- Closes the rear opening of a robot's elbow housing, behind which a belt drive and cables lie.
- Datum: the elbow's turning axis, which runs across the housing. y is across, z up, in mm.
- The housing's flat rim lies 88 behind the axis. Its outline is two half circles of 58 radius about z = 40 and z = -10, joined by straight sides.
- Four M4 threads in the rim at y = ±37, z = 77 and z = -47. A gasket keeps the faces 0.8 apart.
- When the elbow bends, the cover passes through a hollow in the lower arm, of 140 radius about the axis in the middle and 134 at y = ±30. Keep 4 clear.
- No load but knocks. Indoors, IP40, opened for belt changes.
- 800 a year.

The hollow in the arm decides the shape. A square-edged cover 18 mm high would have its top corner at √(106.8² + 98²) = 145 mm from the axis and would strike. So the side rises only 4 mm, then slopes in by 22 mm to the crown. The farthest point is now the edge above the rim, at 135 mm, which leaves 5 mm in the middle and just over 4 toward the sides.

I sand cast it in A356, rim down, so that the hollow side draws from the sand without a core. The rim is milled flat, then the cover is tumbled and painted. The crown is 4 mm thick and the slope 3.6 mm at its thinnest, enough for knocks.

Each M4 screw sits on 4 mm of metal in a 9 mm wide pocket that is open to the edge, so cutter and driver both reach it straight from behind. Inside, a boss backs each pocket, which would otherwise cut through the slope.

The part in FreeCAD (millimetres):

```python
"""Elbow cover. Its rim lies on z = 0, 88.8 behind the elbow's axis, and z points backward.
Here y is up (the brief's z) and x runs across, against the brief's y."""

import FreeCAD as App
import Part
from FreeCAD import Vector
from math import atan2, degrees, radians, tan

ELBOW_OFFSET = 40
ROLL_AXIS = (0, ELBOW_OFFSET)
DRAFT = tan(radians(1.1))
CLEAR = {3: 3.4, 4: 4.5, 5: 5.5, 6: 6.6, 8: 9, 16: 18}
RIM, COVER_WALL, SCREW_SEAT, SCALLOP = 5, 4, 4, 9


def grid(across, along):
    return [(a, b) for a in across for b in along]


HOUSING_RADIUS = 62
HOUSING_TAPER = 4
HOUSING = [(*ROLL_AXIS, HOUSING_RADIUS), (0, -10, HOUSING_RADIUS)]
HOUSING_END = [(u, v, r - HOUSING_TAPER) for u, v, r in HOUSING]
HOUSING_SCREWS, ELBOW_COVER = grid((-37, 37), (77, -47)), (4, 18, 22)


def outline(circles, level, inset=0):
    """The wire round two equal circles, one above the other, drawn in by inset."""
    (u, top, r), (_, bottom, _) = circles
    r -= inset
    a, b = Vector(u + r, top, level), Vector(u - r, top, level)
    c, d = Vector(u - r, bottom, level), Vector(u + r, bottom, level)
    return Part.Wire([
        Part.Arc(a, Vector(u, top + r, level), b).toShape(),
        Part.LineSegment(b, c).toShape(),
        Part.Arc(c, Vector(u, bottom - r, level), d).toShape(),
        Part.LineSegment(d, a).toShape(),
    ])


def slab(circles, *stations):
    """An outline lofted along z through stations (level, inset): draft and bevels."""
    return Part.makeLoft([outline(circles, level, inset) for level, inset in stations], True, True)


def posts(places, radius, height, level):
    """Drafted bosses that start at the level and widen upward."""
    return [Part.makeCone(radius, radius + 1.5 * DRAFT * height, height, Vector(x, y, level))
            for x, y in places]


def end_edges(part, level):
    return [e for e in part.Edges if abs(e.CenterOfMass.z - level) < 0.01]


def scallops(circles, screws):
    """Screw holes in a cover's rim, with head pockets that open to the edge."""
    r = SCALLOP / 2
    arc = Part.Arc(Vector(0, r, 0), Vector(-r, 0, 0), Vector(0, -r, 0)).toShape()
    sides = Part.makePolygon([Vector(0, -r, 0), Vector(16, -r, 0), Vector(16, r, 0), Vector(0, r, 0)])
    pocket = Part.Face(Part.Wire([arc] + sides.Edges)).extrude(Vector(0, 0, 50))
    cuts = []
    for x, y in screws:
        u, v, _ = min(circles, key=lambda circle: abs(circle[1] - y))
        out = degrees(atan2(y - v, x - u))
        place = App.Placement(Vector(x, y, SCREW_SEAT), App.Rotation(Vector(0, 0, 1), out))
        cuts.append(pocket.transformed(place.toMatrix()))
        cuts.append(Part.makeCylinder(CLEAR[4] / 2, SCREW_SEAT, Vector(x, y, 0)))
    return cuts


def cover_skin(circles, shape):
    """A bevelled cover, its rim on z = 0."""
    lip, height, bevel = shape
    skin = slab(circles, (0, 0), (lip, lip * DRAFT), (height, bevel))
    return skin.makeFillet(5, end_edges(skin, height))


def cover_room(circles, screws, shape):
    lip, height, bevel = shape
    top = height - COVER_WALL
    room = slab(circles, (-1, RIM - 0.2), (lip - 1, RIM + 2 * lip * DRAFT), (top, bevel + 2))
    room = room.makeFillet(3, end_edges(room, top))
    for post in posts(screws, 8, height + 4, -2):
        room = room.cut(post)
    return room


circles = HOUSING_END
screws = HOUSING_SCREWS
shape = ELBOW_COVER

lid = cover_skin(circles, shape).cut(cover_room(circles, screws, shape))
for cutter in scallops(circles, screws):
    lid = lid.cut(cutter)

result = lid.removeSplitter()
Part.show(result)
```
